A robot's start button has to face the end of the vehicle, 23 mm above a 4 mm plywood deck, where a finger pushes it horizontally with up to 10 N. The button has an M7 bush 5.5 mm long with a 1.8 mm panel nut, and a body 9.5 mm across that reaches 10 mm behind its panel; measured back from the face under the nut, two 2.2 × 9.5 mm tapping screws come up through the deck at 9 and 20 mm, in line with the button. Five stands a year are needed, for indoor use.

The stand is an angle: an upright wall for the button and a foot on the deck. The foot runs 23 mm back, away from the finger. A push presses its rear end on to the deck, and the front screw, 14 mm ahead of that end, holds the heel down with 10 × 23 / 14 = 16 N.

The wall is 2.5 mm thick, which leaves 3 mm of the bush for the nut, and 15 mm wide, with a round top about the 7.4 mm hole. By itself it would bend: 10 N at 20.5 mm above the foot moves the button by almost 1 mm. A 1.2 mm rib along each edge, 14 mm deep at the foot, stiffens it. The ribs stand 12.6 mm apart, so the button's body fits between them.

Each screw has 5.5 mm left above the deck. Two bosses, 7 mm high with 1.7 mm pilots, give it that depth, and their tops stay well below the button.

Sintered nylon suits it. It takes tapping screws without splitting, and thin ribs need no supports.

The model, in CadQuery:

```python
"""Button stand. The origin is the button's axis, on the face that takes its nut."""

import cadquery as cq

PLY = 4
NYLON_PILOT = 1.7
PRINT_PLAY = 0.2
TUBE = 12
BEAM_Z = 21
BEAM_TOP = BEAM_Z + TUBE / 2
SHELF_TOP = BEAM_TOP + PLY
BUTTON_X = 280
BUTTON_Z = 54
BUTTON_BUSH = 7
STAND_W, STAND_T, STAND_FOOT, STAND_RIB, STAND_BOSS, STAND_SCREWS = 15, 2.5, 23, (1.2, 14), (5.5, 7), [260, 271]

floor, (rib, reach) = SHELF_TOP - BUTTON_Z, STAND_RIB
stand = (
    cq.Workplane("YZ")
    .moveTo(-STAND_W / 2, floor)
    .lineTo(STAND_W / 2, floor)
    .lineTo(STAND_W / 2, 0)
    .threePointArc((0, STAND_W / 2), (-STAND_W / 2, 0))
    .close()
    .moveTo(0, 0)
    .circle(BUTTON_BUSH / 2 + PRINT_PLAY)
    .extrude(-STAND_T)
)
foot = cq.Workplane("XY", origin=(-STAND_FOOT, 0, floor)).box(
    STAND_FOOT, STAND_W, STAND_T, centered=(False, True, False)
)
screws = cq.Workplane("XY", origin=(0, 0, floor)).pushPoints([(x - BUTTON_X, 0) for x in STAND_SCREWS])
bosses = screws.circle(STAND_BOSS[0] / 2).extrude(STAND_BOSS[1])
pilots = screws.circle(NYLON_PILOT / 2).extrude(STAND_BOSS[1], combine=False)
stand = stand.union(foot).union(bosses).cut(pilots)
for y in (-STAND_W / 2, STAND_W / 2 - rib):
    stand = stand.union(
        cq.Workplane("XZ", origin=(0, y, 0))
        .polyline([(-STAND_T, 0), (-STAND_T - reach, floor + STAND_T), (-STAND_T, floor + STAND_T)])
        .close()
        .extrude(-rib)
    )

result = stand
```
